Main frame of a 29 g folding quadcopter, 200,000 a year. Datum: floor under the centre; x to the tail, z up, mm.

- Four arms turn about upright axes at (±19, ±17.1). Their hubs fill z 17.5 to 21.5, with a 3.0 bore and 3.2 outer radius. Beams are 4 wide, open at 67° to x, and fold 100° toward the middle.
- Each rotor lifts 0.12 N, 16 from its pivot. Pushing a propeller guard onto a motor pod from below puts 10 N there.
- The cover meets it at z 21.6, along a seam that falls at 20° ahead of x -23, and is held by 1.4 x 5 screws on the pivot axes. Its screw bosses reach 0.7 down over the pivot posts, 0.03 clear a side at the top.
- A battery module slides in from the rear. Its side edges lie at y ±10.0, z 16.35 to 17.35. A hook at x -9.9 must catch 0.6 deep.
- Circuit board: underside z 22.45, screws at (-20.4, -5.8) and (22.8, 4.6).
- Under the board hang a battery connector, its 2.4 x 4.8 foot at (-17.3, 5.6), z 9.5, and a slide switch, whose 2 x 1.5 lever comes out on the -y side at x -6.6, z 20.6 and travels 2 along x.
- Two 0.6 leads come in from each arm. A tail light shines out at y ±3.5, above the seam.
- Camera, 8 x 8, looks 26° down through the nose at z 13.9.
- Must survive a 1 m drop. Black.

One ABS moulding with 1 mm walls carries everything, so the pivots, rails and board supports keep their places relative to each other.

Each pivot is a 2.9 mm post with a pilot hole for the cover's screw. Rotor lift bends it at 0.12 x 16 = 1.9 N·mm, under 1 MPa. Pushing a guard on bends it at 10 x 16 = 160 N·mm. Standing free, the post would see about 70 MPa and its top would move 0.17 mm, and ABS yields near 40 MPa. The cover's boss catches the top after 0.03 mm, at about 12 MPa, and takes most of the rest, so guards go on only with the cover screwed down. These sums do not cover the 1 m drop, which is still to be tried on moulded parts. The shoulder round each post is cut away on one side for the swing, and its two flanks are the arm's stops.

The battery hangs on three short rails a side, each under the module's edge by 0.55 mm. They are short because mould steel reaches down through windows in the deck to form their tops, so they need no slide. Their rear ends are chamfered to lead the module in.

The nose leans by 26° to set the camera's view, and the camera stands on a ledge between two ribs. The lens opening runs straight ahead and takes the only slide. A bar in the belly catches the battery's hook.

The model, in FreeCAD:

```python
"""Lower body."""

import math
import FreeCAD as App
import Part
from FreeCAD import Vector

PIVOT_X, PIVOT_Y = 19, 17.1      # fold pivots
ARM_ANGLE = 67                   # an open arm, from the body's long axis
FOLD = 100                       # travel of each arm toward the middle
CORNERS = {"front left": (-1, -1), "front right": (-1, 1), "rear left": (1, -1), "rear right": (1, 1)}
WALL = 1.0
DRAFT = 0.6
BELLY, SEAM = 8, 21.6
BELLY_RADIUS = 0.6
SEAM_KNEE, SEAM_FALL = -23, 20   # ahead of this x the seam falls toward the nose at this angle
NOSE_X, TAIL_X = -25.1, 22.6     # where the slanted end faces meet the belly's plane
END_SLANT = 26
TAIL_FLOOR = 17.5                # the tail overhangs the battery
FUSELAGE = [(-35, 7.6, 8.7, 17.2, 6.9, 19.2, 20.0),
            (-28, 8.9, 10.2, 19.7, 8.2, 23.9, 24.6),
            (-21, 10.0, 11.4, 21.3, 9.2, 26.9, 27.8),
            (-14, 10.6, 12.0, 21.6, 9.9, 28.8, 29.7),
            (-7, 10.9, 12.3, 21.6, 10.3, 29.9, 30.8),
            (0, 10.9, 12.3, 21.6, 10.4, 30.3, 31.2),
            (7, 10.8, 12.3, 21.6, 10.3, 30.0, 30.9),
            (14, 10.6, 12.1, 21.6, 10.0, 28.9, 29.8),
            (21, 10.2, 11.6, 21.6, 9.6, 26.8, 27.6),
            (28, 9.5, 10.8, 21.2, 9.0, 23.9, 24.6),
            (35, 8.6, 9.8, 18.8, 8.3, 20.6, 21.1)]
CREASE = 0.7                     # width of the blend along the crease
TAIL_SLOT_Y, TAIL_SLOT_W = 3.5, 2.8
LENS_Z, LENS_OPENING, BEZEL_D, BEZEL_H = 13.9, 6.8, 11.4, 0.2
GATE_X, GATE_RING_D = -15.6, 2.9
SHOULDER_R = 4.3
SHOULDER_INNER, SHOULDER_OUTER = 53, 80    # directions of its two flanks
SHOULDER_ROOT = 8.6
BOWL_BOTTOM, BOWL_RISE, BOWL_ROUND = 15.7, 5, 2.4
RING_AT, RING_D, RING_W, RING_DEEP = (16.6, 13.4), 2.2, 0.3, 0.1     # small rings on the shoulders of the clockwise rotors
POST_D, POST_TOP, THRUST_D = 2.9, 22.3, 5.4
END_PLAY = 0.1
PIVOT_DRAFT = 0.5
SCREW_D = 1.4
PILOT_D = 1.1
PILOT_DEEP = 4.4
ARM_LOW = 17.5
ARM_W = 4
ROOT_R = 3.2
LEAD_D = 0.6
PACK_FRONT = -5.2
PACK_SLANT = 4
PACK_STEP, BAY_Y = 21, 11.35                                         # where the seam turns up to the tail's overhang, and half the room between the shoulders there
PACK_GAP = 0.2
RAIL_LOW, RAIL_HIGH, RAIL_Y, GROOVE_Y = 15.0, 16.25, 9.45, 10.15
RAILS = [(-3, 3), (8, 14), (17.8, PACK_STEP)]
LEAD_IN, LEAD_IN_L = 0.7, 1.5                                        # chamfers of the rails' rear ends and of the module's front corners
LID_FRONT = -10.8
DECK = TAIL_FLOOR + WALL
LATCH_W = 10
LATCH_PAD = -8.2
HOOK_W = 4
CATCH_X, CATCH_TOP = -9.8, 9.8
PLUG_Y, PLUG_Z, PLUG_W, PLUG_H, PLUG_NOSE = 5.6, 13.9, 5, 2.8, 4.2   # polarised two-pole battery connector
PLUG_FLANGE_T = 0.8
PLUG_PLAY = 0.05
SHROUD_WALL = 0.55
HEADER_L = 2.4
HEADER_W = 4.8
HEADER_X = LID_FRONT - PLUG_PLAY - PLUG_FLANGE_T - PLUG_NOSE - 0.25  # the battery module's edge stops it before the plug bottoms
BOARD_LOW = 22.45
BOARD_SCREWS = [(-20.4, -5.8), (22.8, 4.6)]                          # beside the camera's flat cable and the Wi-Fi module's lead
BOARD_BOSS_D = 3
FORK_X, FORK_Y, FORK_FOOT, FORK_TOP, FORK_PRONG = 16.4, 10.9, 8.7, 24.3, 0.9     # four ribs carry the board's edges; their forks hold the motor leads
SWITCH_AT = (-6.6, -7.8)
SWITCH_W = 3.7
SWITCH_TRAVEL = 2
LEVER_W = 2
LEVER_T = 1.5
LEVER_PLAY = 0.35
CAMERA_W = 8
TAN_SLANT = math.tan(math.radians(END_SLANT))
TAN_DRAFT = math.tan(math.radians(DRAFT))


def polar(radius, angle, x=0.0, y=0.0):
    return x + radius * math.cos(math.radians(angle)), y + radius * math.sin(math.radians(angle))


def left(p):
    return Vector(p.x, -p.y, p.z)


def line(a, b):
    return Part.LineSegment(a, b).toShape()


def bezier(*poles):
    curve = Part.BezierCurve()
    curve.setPoles(list(poles))
    return curve.toShape()


def outline(points):
    return Part.makePolygon(points + points[:1])


def block(x0, x1, y0, y1, z0, z1):
    return Part.makeBox(abs(x1 - x0), abs(y1 - y0), abs(z1 - z0), Vector(min(x0, x1), min(y0, y1), min(z0, z1)))


def drafted(x0, x1, y0, y1, z0, z1):
    """A block with these sizes at z1 that grows toward z0."""
    grown = abs(z1 - z0) * TAN_DRAFT
    # a wedge narrows along its y, which is then turned up
    wedge = Part.makeWedge(x0 - grown, z0, -y1 - grown, -y1, x0,
                           x1 + grown, z1, -y0 + grown, -y0, x1)
    return wedge.rotated(Vector(0, 0, 0), Vector(1, 0, 0), 90)


def side_prism(points, half_width, y=0.0):
    """An outline of (x, z) points, run across the aircraft."""
    face = Part.Face(outline([Vector(x, y - half_width, z) for x, z in points]))
    return face.extrude(Vector(0, 2 * half_width, 0))


def plan_prism(half, z0, z1):
    """An outline that is symmetric about the long axis, given by its right half from front to rear, raised from z0 to z1."""
    points = [Vector(x, -y, z0) for x, y in half] + [Vector(x, y, z0) for x, y in half[::-1]]
    return Part.Face(outline(points)).extrude(Vector(0, 0, z1 - z0))


def both_sides(shape):
    return [shape, shape.mirror(Vector(0, 0, 0), Vector(0, 1, 0))]


def four_corners(shape):
    """The rear right shape and its three mirror images."""
    return both_sides(shape) + both_sides(shape.mirror(Vector(0, 0, 0), Vector(1, 0, 0)))


def nose_x(z, inset=0.0):
    return NOSE_X - (z - BELLY) * TAN_SLANT + inset * math.hypot(1, TAN_SLANT)


def tail_x(z, inset=0.0):
    return TAIL_X + (z - BELLY) * TAN_SLANT - inset * math.hypot(1, TAN_SLANT)


def seam_z(x):
    return SEAM - max(0, SEAM_KNEE - x) * math.tan(math.radians(SEAM_FALL))


def pack_x(z):
    """The slanted seam ahead of the battery."""
    return PACK_FRONT + (z - BELLY) * math.tan(math.radians(PACK_SLANT))


def post_r(z):
    return POST_D / 2 - (z - ARM_LOW) * math.tan(math.radians(PIVOT_DRAFT))


LENS_AT = Vector(nose_x(LENS_Z), 0, LENS_Z)
LENS_AXIS = Vector(-1, 0, -TAN_SLANT).normalize()


def hull(inset=0.0):
    """The lower skin: a flat belly between leaning sides, carried on past the seam and the end faces."""
    sections = []
    radius = BELLY_RADIUS - inset / 4
    inward = Vector(0, -1, 0)
    for x, belly, wide, seam, *_ in FUSELAGE:
        lean = (wide - belly) / (seam - BELLY)
        low, high = BELLY + inset, SEAM + 2 + inset
        y0, y1 = belly + lean * inset - inset, belly + lean * (high - BELLY) - inset
        corner, top = Vector(x, y0, low), Vector(x, y1, high)
        # rounded corner between belly and side
        up = (top - corner).normalize()
        half_angle = up.getAngle(inward) / 2
        reach = radius / math.tan(half_angle)
        start, end = corner + inward * reach, corner + up * reach
        middle = corner + (up + inward).normalize() * (radius / math.sin(half_angle) - radius)
        sections.append(Part.Wire([line(left(start), start),
                                   Part.Arc(start, middle, end).toShape(),
                                   line(end, top),
                                   line(top, left(top)),
                                   line(left(top), left(end)),
                                   Part.Arc(left(end), left(middle), left(start)).toShape()]))
    return Part.makeLoft(sections, True, False, False, 8)


def dome(inset=0.0):
    """The upper skin: bowed sides, a crease and a crowned roof, carried on past the seam and the end faces."""
    sections = []
    for k, (x, _, wide, seam, crease_y, crease_z, crown) in enumerate(FUSELAGE):
        before, after = FUSELAGE[max(k - 1, 0)], FUSELAGE[min(k + 1, len(FUSELAGE) - 1)]
        drop = inset * math.hypot(1, (after[6] - before[6]) / (after[0] - before[0]))
        foot = Vector(x, wide + 0.05 - inset * 1.03, seam - 1 - inset * 1.5)
        corner = Vector(x, crease_y - inset * 0.75, crease_z - drop * 0.95)
        bow = Vector(x, foot.y - 0.03 * (corner.z - foot.z), foot.z + 0.6 * (corner.z - foot.z))
        peak = Vector(x, 0, 2 * (crown - drop) - corner.z - 0.15)
        blend = CREASE * (1 - inset / 2)
        side, roof = [corner + (toward - corner).normalize() * blend for toward in (bow, peak)]
        sections.append(Part.Wire([bezier(foot, bow, side),
                                   bezier(side, corner, roof),
                                   bezier(roof, peak, left(roof)),
                                   bezier(left(roof), left(corner), left(side)),
                                   bezier(left(side), left(bow), left(foot)),
                                   line(left(foot), foot)]))
    return Part.makeLoft(sections, True, False, False, 8)


def between_ends(inset=0.0):
    return side_prism([(nose_x(0, inset), 0), (tail_x(0, inset), 0), (tail_x(40, inset), 40), (nose_x(40, inset), 40)], 60)


def under_seam(lift=0.0):
    return side_prism([(-60, -20), (60, -20), (60, SEAM + lift), (SEAM_KNEE, SEAM + lift), (-60, seam_z(-60) + lift)], 60)


def shoulder_outline(radius, root, z):
    inner, outer = polar(radius, SHOULDER_INNER + 90, PIVOT_X, PIVOT_Y), polar(radius, SHOULDER_OUTER - 90, PIVOT_X, PIVOT_Y)
    inner_foot, outer_foot = [Vector(p[0] - (p[1] - root) / math.tan(math.radians(angle)), root, z)
                              for p, angle in ((inner, SHOULDER_INNER), (outer, SHOULDER_OUTER))]
    inner, outer = Vector(*inner, z), Vector(*outer, z)
    tip = Vector(*polar(radius, ARM_ANGLE, PIVOT_X, PIVOT_Y), z)
    return Part.Wire([line(inner, inner_foot), line(inner_foot, outer_foot), line(outer_foot, outer),
                      Part.Arc(outer, tip, inner).toShape()])


def shoulder(inset=0.0):
    """The rear right shoulder: this frame's bowl."""
    radius = SHOULDER_R - inset
    root = SHOULDER_ROOT - inset / 2
    top = SEAM + inset / 2
    narrowed = 8 * TAN_DRAFT
    lobe = Part.makeLoft([shoulder_outline(radius, root, top),
                          shoulder_outline(radius - narrowed, root + narrowed, top - 8)], True, True)
    # the bottom rises outward
    rise = math.tan(math.radians(BOWL_RISE))
    z0, z1 = [BOWL_BOTTOM + inset + (y - PIVOT_Y) * rise for y in (0, 40)]
    below = Part.Face(outline([Vector(-10, 0, 0), Vector(-10, 40, 0), Vector(-10, 40, z1), Vector(-10, 0, z0)]))
    lobe = lobe.cut(below.extrude(Vector(60, 0, 0)))
    crown = min(lobe.Faces, key=lambda f: f.CenterOfMass.z)
    edges = sorted(crown.Edges, key=lambda e: e.CenterOfMass.y)[1:]
    return lobe.makeFillet(BOWL_ROUND - inset, edges)


def shoulder_rings():
    """A shallow ring on the rear right and the front left bowl."""
    base = Vector(*RING_AT, SEAM - 8)
    ring = Part.makeCylinder(RING_D / 2, 8, base).cut(Part.makeCylinder(RING_D / 2 - RING_W, 8, base))
    ring = ring.cut(shoulder(RING_DEEP))
    return [ring, ring.rotated(Vector(0, 0, 0), Vector(0, 0, 1), 180)]


def pivots(z):
    return [Vector(sx * PIVOT_X, sy * PIVOT_Y, z) for sx, sy in CORNERS.values()]


def arm_sweep():
    """What the rear right arm sweeps; its two flanks are the stops of the fold."""
    shut = ARM_ANGLE + FOLD
    z = ARM_LOW - 2 * END_PLAY
    outlines = []
    for height in (0, 6):
        half = ARM_W / 2 + height * math.tan(math.radians(0.5))
        a, b = polar(half, ARM_ANGLE - 90, PIVOT_X, PIVOT_Y), polar(half, shut + 90, PIVOT_X, PIVOT_Y)
        outlines.append([Vector(*p, z + height) for p in (a, polar(12, ARM_ANGLE, *a), polar(12, shut, *b), b)])
    low, high = outlines
    faces = [Part.Face(outline(low)), Part.Face(outline(high))]
    faces += [Part.Face(outline([low[i - 1], low[i], high[i], high[i - 1]])) for i in range(4)]
    return Part.Solid(Part.Shell(faces))


def bowl_room():
    """The hollow of the rear right bowl, which opens into the body above the deck."""
    return shoulder(WALL).cut(block(0, 30, 0, BAY_Y + WALL, 0, DECK))


def battery_bay(half_width):
    """What the battery module and the tail's overhang take from the lower skin."""
    return side_prism([(pack_x(0), 0), (40, 0), (40, TAIL_FLOOR), (PACK_STEP + 0.05, TAIL_FLOOR), (PACK_STEP, RAIL_LOW), (pack_x(RAIL_LOW), RAIL_LOW)], half_width)


def rail_windows():
    """The steel that forms each rail comes down through the deck."""
    return [block(*span, side * (GROOVE_Y - 2), side * GROOVE_Y, RAIL_HIGH - LEAD_IN, DECK + 1) for span in RAILS for side in (1, -1)]


def rail(front, rear):
    """A length of the right rail; its rear end is chamfered on top and inward."""
    bar = side_prism([(front, RAIL_LOW), (rear, RAIL_LOW), (rear, RAIL_HIGH - LEAD_IN), (rear - LEAD_IN_L, RAIL_HIGH), (front, RAIL_HIGH)],
                     (GROOVE_Y - RAIL_Y) / 2, (GROOVE_Y + RAIL_Y) / 2)
    return bar.cut(plan_prism([(rear - LEAD_IN_L, RAIL_Y), (rear, RAIL_Y + LEAD_IN)], RAIL_LOW, RAIL_HIGH))


def header_pocket():
    """Four walls with a chamfered mouth take the foot of the battery header; the tall front one bears the module's push."""
    front, rear, half = HEADER_X - HEADER_L - 0.1, HEADER_X + 0.1, HEADER_W / 2 + 0.1
    floor, rim = BELLY + WALL, PLUG_Z - PLUG_H / 2 - SHROUD_WALL - 0.25
    pocket = drafted(front - WALL, rear + WALL, PLUG_Y - half - WALL, PLUG_Y + half + WALL, floor, rim)
    pocket = pocket.fuse(drafted(front, rear, PLUG_Y + half, 12, floor, rim))
    pocket = pocket.fuse(drafted(front - WALL, front - 0.05, PLUG_Y - half, PLUG_Y + half, floor, PLUG_Z + 1))
    pocket = pocket.removeSplitter().common(hull(WALL / 2))
    pocket = pocket.cut(block(front, rear, PLUG_Y - half, PLUG_Y + half, floor, rim))
    mouth = []
    for z, flare in ((rim - 0.4, 0), (rim, 0.4)):
        y0, y1 = PLUG_Y - half - flare, PLUG_Y + half + flare
        mouth.append(outline([Vector(front, y0, z), Vector(rear + flare, y0, z), Vector(rear + flare, y1, z), Vector(front, y1, z)]))
    return pocket.cut(Part.makeLoft(mouth, True, True))


def switch_notch():
    reach = (SWITCH_TRAVEL + LEVER_W) / 2 + LEVER_PLAY
    return block(SWITCH_AT[0] - reach, SWITCH_AT[0] + reach, -10, -14, BOARD_LOW - (SWITCH_W + LEVER_T) / 2 - LEVER_PLAY, SEAM + 1)


def lead_fork(x):
    """A rib under the board's right edge, and beside that a fork that keeps the fold's bending off the leads' solder joints."""
    inner, outer = FORK_Y - LEAD_D / 2 - FORK_PRONG, FORK_Y + LEAD_D / 2 + FORK_PRONG
    rib = drafted(x - WALL / 2, x + WALL / 2, FORK_FOOT, outer, BELLY + WALL, FORK_TOP)
    rib = rib.cut(block(x - 1, x + 1, 0, 15, 0, BOWL_BOTTOM).cut(hull(WALL / 2)))
    rib = rib.cut(block(0, 30, 0, 15, 0, BOWL_BOTTOM))
    rib = rib.cut(block(0, 30, 0, GROOVE_Y + 0.5, 0, DECK))
    rib = rib.cut(block(x - 1, x + 1, 0, inner, BOARD_LOW, FORK_TOP))
    return rib.cut(block(x - 1, x + 1, FORK_Y - LEAD_D / 2, FORK_Y + LEAD_D / 2, BOARD_LOW, FORK_TOP))


def pilot_hole():
    hole = Part.makeCone(PILOT_D / 2 - 0.03, PILOT_D / 2 + 0.02, PILOT_DEEP, Vector(0, 0, -PILOT_DEEP))
    return hole.fuse(Part.makeCone(PILOT_D / 2, SCREW_D / 2, 0.2, Vector(0, 0, -0.2)))


def lens_opening(length=2.0):
    """Round on the nose face, and drawn straight ahead from the inside of the wall."""
    rings = []
    for ahead in (0, length):
        centre = Vector(nose_x(LENS_Z, WALL) - ahead, 0, LENS_Z)
        rings.append(Part.Wire(Part.Circle(centre, LENS_AXIS, LENS_OPENING / 2 + ahead * 0.02).toShape()))
    return Part.makeLoft(rings, True, True)


def make_lower_body():
    bay_front = pack_x(RAIL_LOW)
    floor = BELLY + WALL
    # nose and tail rise into the cover's arch
    end_walls = dome(WALL + 0.08).cut(under_seam(-0.3)).common(between_ends()).cut(between_ends(WALL))
    room = hull(WALL).common(between_ends(WALL)).cut(block(bay_front, 40, -15, 15, 0, DECK))

    body = hull().common(under_seam()).common(between_ends())
    body = body.cut(battery_bay(15))
    body = body.fuse([bowl.cut(battery_bay(BAY_Y)) for bowl in four_corners(shoulder())]).removeSplitter()
    body = body.cut(shoulder_rings())
    body = body.cut(room)
    body = body.fuse(end_walls).removeSplitter()
    body = body.cut(four_corners(bowl_room()))
    body = body.cut(four_corners(arm_sweep()))
    # groove and rails for the battery's lid
    body = body.cut(block(bay_front - 1, 30, -GROOVE_Y, GROOVE_Y, RAIL_LOW - 0.1, TAIL_FLOOR))
    body = body.cut(rail_windows())
    body = body.fuse([bar for span in RAILS for bar in both_sides(rail(*span))]).removeSplitter()
    # room for each arm's root, and its post on a thrust collar
    body = body.cut([Part.makeCone(ROOT_R + 0.11, ROOT_R + 0.16, SEAM - ARM_LOW + 1, p) for p in pivots(ARM_LOW - 2 * END_PLAY)])
    collar = Part.makeCone(THRUST_D / 2 + 0.1, THRUST_D / 2, ARM_LOW - BOWL_BOTTOM, Vector(PIVOT_X, PIVOT_Y, BOWL_BOTTOM))
    body = body.fuse(four_corners(collar.common(shoulder(WALL / 2)))).removeSplitter()
    body = body.fuse([Part.makeCone(post_r(ARM_LOW), post_r(POST_TOP), POST_TOP - ARM_LOW, p) for p in pivots(ARM_LOW)])
    body = body.fuse([Part.makeCone(POST_D / 2 + 0.18, POST_D / 2 - 0.02, 0.2, p) for p in pivots(ARM_LOW)]).removeSplitter()
    # bosses and ribs for the flight board
    for (x, y), foot in zip(BOARD_SCREWS, (floor, DECK)):
        body = body.fuse(Part.makeCone(BOARD_BOSS_D / 2 + (BOARD_LOW - foot) * TAN_DRAFT, BOARD_BOSS_D / 2, BOARD_LOW - foot, Vector(x, y, foot)))
    body = body.fuse(both_sides(lead_fork(-FORK_X)) + both_sides(lead_fork(FORK_X))).removeSplitter()
    hole = pilot_hole()
    body = body.cut([hole.translated(p) for p in pivots(POST_TOP) + [Vector(x, y, BOARD_LOW) for x, y in BOARD_SCREWS]])
    # way down for the battery header's shroud, and the pocket for its foot
    body = body.cut(block(HEADER_X - 2, HEADER_X + 1, PLUG_Y, PLUG_Y + PLUG_W / 2 + SHROUD_WALL + 0.15, floor + 1, BOARD_LOW))
    body = body.fuse(header_pocket()).removeSplitter()
    # the camera stands on a ledge between two ribs
    guide = drafted(nose_x(SEAM), NOSE_X + 1.5, CAMERA_W / 2 + 0.1, CAMERA_W / 2 + 0.1 + WALL, floor, LENS_Z + 2.5)
    body = body.fuse(both_sides(guide.common(between_ends(WALL / 2)))).removeSplitter()
    down = LENS_AXIS.cross(Vector(0, 1, 0))
    sill, heel = [LENS_AT + down * (CAMERA_W / 2 + 0.05) - LENS_AXIS * depth for depth in (WALL / 2, WALL + 2)]
    body = body.fuse(side_prism([(sill.x, sill.z), (nose_x(floor, WALL / 2), floor), (heel.x, floor), (heel.x, heel.z)], WALL / 2)).removeSplitter()
    # notch for the latch's pad, and the bar that its hook falls behind
    body = body.cut(block(LATCH_PAD - PACK_GAP, 0, -LATCH_W / 2 - PACK_GAP, LATCH_W / 2 + PACK_GAP, 0, BELLY + WALL + 0.2))
    body = body.fuse(side_prism([(CATCH_X, BELLY + WALL), (LATCH_PAD - PACK_GAP, BELLY + WALL), (CATCH_X + 0.3, CATCH_TOP), (CATCH_X, CATCH_TOP)], HOOK_W / 2)).removeSplitter()
    # bezel and opening for the lens
    body = body.fuse(Part.makeCone(BEZEL_D / 2, BEZEL_D / 2 - 0.5, BEZEL_H, LENS_AT, LENS_AXIS)).removeSplitter()
    body = body.cut(lens_opening())
    # notch for the switch lever, slots for the tail light, ring round the gate
    body = body.cut(switch_notch())
    body = body.cut(both_sides(block(27, 32, TAIL_SLOT_Y - TAIL_SLOT_W / 2, TAIL_SLOT_Y + TAIL_SLOT_W / 2, SEAM + 0.1, SEAM + 4)))
    gate = Vector(GATE_X, 0, BELLY)
    body = body.cut(Part.makeCylinder(GATE_RING_D / 2, 0.1, gate).cut(Part.makeCylinder(GATE_RING_D / 2 - 0.35, 0.1, gate)))
    return body.removeSplitter()


result = make_lower_body()
Part.show(result)
```
